- Closes the rear end of a machinery skate's frame, behind a 750 W gearmotor that needs cooling air.
- Datum: X from the middle, seen from behind; Z from the floor.
- The deck lies on top, underside at Z 146, 316 mm wide. The plate is welded to it.
- Two side walls end against the plate, with M5 threads at X ±228, Z 24 and 105.
- Sheet covers wrap round both ends: inner faces at X ±282, Z 146 and Z 15, inside bend radius 4 mm.
- A hand must reach the motor brake's release lever at X -80. Its grip swings between Z 105 and 80.
- Knocks from behind; dust and damp.
- Yearly need: 300.

A flat piece with many openings suits the laser, which cuts all of them in one go. I take 4 mm S355, which welds to the deck and stands knocks.

The plate is 562 mm wide and runs from Z 16 to 146. That leaves 1 mm to the covers at the ends and below, for the scatter of welding and bending. Its corners have a 5 mm radius to follow the covers' bends.

Air passes through 18 upright slots of 8 x 80 mm at a pitch of 20, which leaves webs of 12 mm. At X -80 a window of 48 x 80 mm takes the place of three slots and lets a hand in over the lever's whole swing. The four screw holes are 6 mm for M5, so the walls still line up after welding.

The model, in build123d:

```python
"""Rear plate, drawn flat: Y is the height from the floor, and Z points out to the rear."""

from build123d import *

PLATE = 10  # load-bearing walls
FRAME_LOW, FRAME_TOP = 16, 146  # lower and upper edge of the walls
WALL_X = 223
PLATE_SCREW_Z, PLATE_HOLE = (24, 105), 6  # M5 through the end plates into the side walls
REAR_T = 4
END_W = 562
VENT_W, VENT_H, VENT_PITCH, VENTS = 8, 80, 20, 21  # motor vents in the rear plate
HAND_X, HAND_W = -80, 48  # hand hole at the brake's release lever
COVER_R = 4
WALL_MID = WALL_X + PLATE / 2


def outline(corners, plane=Plane.XY):
    """A face through corners (x, y); a third number rounds that corner."""
    turning = sum(a[0] * b[1] - b[0] * a[1] for a, b in zip(corners, [*corners[1:], corners[0]]))
    with BuildSketch(plane) as face:
        Polygon(*[c[:2] for c in (corners if turning > 0 else corners[::-1])], align=None)
        for corner in corners:
            if len(corner) == 3:
                fillet(face.vertices().sort_by_distance((*corner[:2], 0))[0], corner[2])
    return face.sketch


def symmetric(half):
    """The corners of a right half, and their mirror images."""
    return [*half, *[(-c[0], *c[1:]) for c in half[::-1]]]


PLATE_SCREWS = [(side * WALL_MID, z) for side in (1, -1) for z in PLATE_SCREW_Z]
END_PLATE = symmetric([(END_W / 2, FRAME_LOW, COVER_R + 1), (END_W / 2, FRAME_TOP, COVER_R + 1)])

with BuildPart() as plate:
    extrude(outline(END_PLATE), amount=REAR_T)
    with BuildSketch():
        with Locations((0, (FRAME_LOW + FRAME_TOP) / 2)):
            with GridLocations(VENT_PITCH, 0, VENTS, 1):
                SlotOverall(VENT_H, VENT_W, rotation=90)
            with Locations((HAND_X, 0)):
                RectangleRounded(HAND_W, VENT_H, VENT_W / 2)
        with Locations(*PLATE_SCREWS):
            Circle(PLATE_HOLE / 2)
    extrude(amount=REAR_T, mode=Mode.SUBTRACT)

result = plate.part
```
